A 7 inch screen drops into the front of a 1.2 mm steel housing from outside, and this part holds it from behind. Each robot has two, one left and one right, so 400 a year. Measure from the screen's centre. Its body is 160 mm wide and 112 mm high, and reaches 30 mm back from the bezel. The cut-out is 161 × 113 mm. In the screen's back are four M4 threads, 55 mm to each side and 35 mm above and below the centre. A plug 20 mm wide sits in the middle of the back and must stay free.

Between bezel and housing lies a 3 mm foam gasket, which should end up squeezed to about 2.1 mm however hard the screws are driven. Inside, the housing is free to 80 mm above and below the centre. The screen weighs 0.4 kg. The place is dry.

The gasket's squeeze must not depend on the fitter's hand, so the clamp has to come up solid at the right point. It is a folded bridge behind the screen, with two legs that bear on the inside of the housing's front.

The legs reach 26.7 mm forward of the screen's back: 30 mm of body, less 2.1 mm of gasket and 1.2 mm of housing. When the bridge touches the screen, the gasket stands at 2.1 mm and the screws can draw it no further.

The legs' inner faces are 62.2 mm from the centre and the cut-out ends at 56.5, so they land 5.7 mm clear of its edge. The clamp is 20 mm wide, which leaves the plug free, and has two 4.5 mm holes 70 mm apart. It is laser cut from 1.52 mm galvanised steel and folded twice. Indoors and out of sight, it needs no paint.

The model, in build123d:

```python
"""Screen clamp. The origin is on the screen's back, midway between the clamp's two holes and 55 mm to the side of the screen's centre; y points up and z forward, to the housing's front."""

import math
from build123d import *

COVER_T = 0.76
SKIN_T = 1.21
STIFF_T = 1.52
FLOOR_T = 3.04
ARM_T = 4.76
BEND_R = {COVER_T: 0.8, SKIN_T: 1.2, STIFF_T: 1.6, FLOOR_T: 3.2, ARM_T: 5}
CLEAR = {3: 3.4, 4: 4.5, 5: 5.5, 6: 6.6, 8: 9}  # clearance holes
BEZEL = (170, 122)
BEZEL_RIM = 5
SCREEN = (BEZEL[0] - 2 * BEZEL_RIM, BEZEL[1] - 2 * BEZEL_RIM, 30)
SCREEN_BOLTS = (110, 70)
CLAMP_W = 20
CLAMP_SPAN = 126
GASKET_SET = 2.1


def folded(corners, t, radii=None):
    """The section of a sheet whose middle runs through the corners, folded at each with these inside radii."""
    points = [Vector(*c) for c in corners]
    ways = [(b - a).normalized() for a, b in zip(points, points[1:])]
    lefts = [Vector(-w.Y, w.X) for w in ways]
    with BuildSketch() as section:
        with BuildLine():
            for side in (t / 2, -t / 2):
                here = points[0] + lefts[0] * side
                for k, r in enumerate(radii or [BEND_R[t]] * (len(points) - 2)):
                    run = (r + t / 2) * math.tan(math.radians(ways[k].get_angle(ways[k + 1])) / 2)
                    start = points[k + 1] - ways[k] * run + lefts[k] * side
                    if (start - here).length > 1e-6:
                        Line(here, start)
                    here = points[k + 1] + ways[k + 1] * run + lefts[k + 1] * side
                    TangentArc(start, here, tangent=ways[k])
                Line(here, points[-1] + lefts[-1] * side)
            for k in (0, -1):
                Line(points[k] + lefts[k] * t / 2, points[k] - lefts[k] * t / 2)
        make_face()
    return section.sketch


# Its legs bear inside the housing's front, and its screws draw the bezel onto the gasket
t, y, leg = STIFF_T, CLAMP_SPAN / 2, SCREEN[2] - GASKET_SET - SKIN_T
with BuildPart() as clamp:
    extrude(Plane.YZ * folded([(-y, leg), (-y, -t / 2), (y, -t / 2), (y, leg)], t), CLAMP_W / 2, both=True)
    with GridLocations(0, SCREEN_BOLTS[1], 1, 2):
        Hole(CLEAR[4] / 2)

result = clamp.part
```
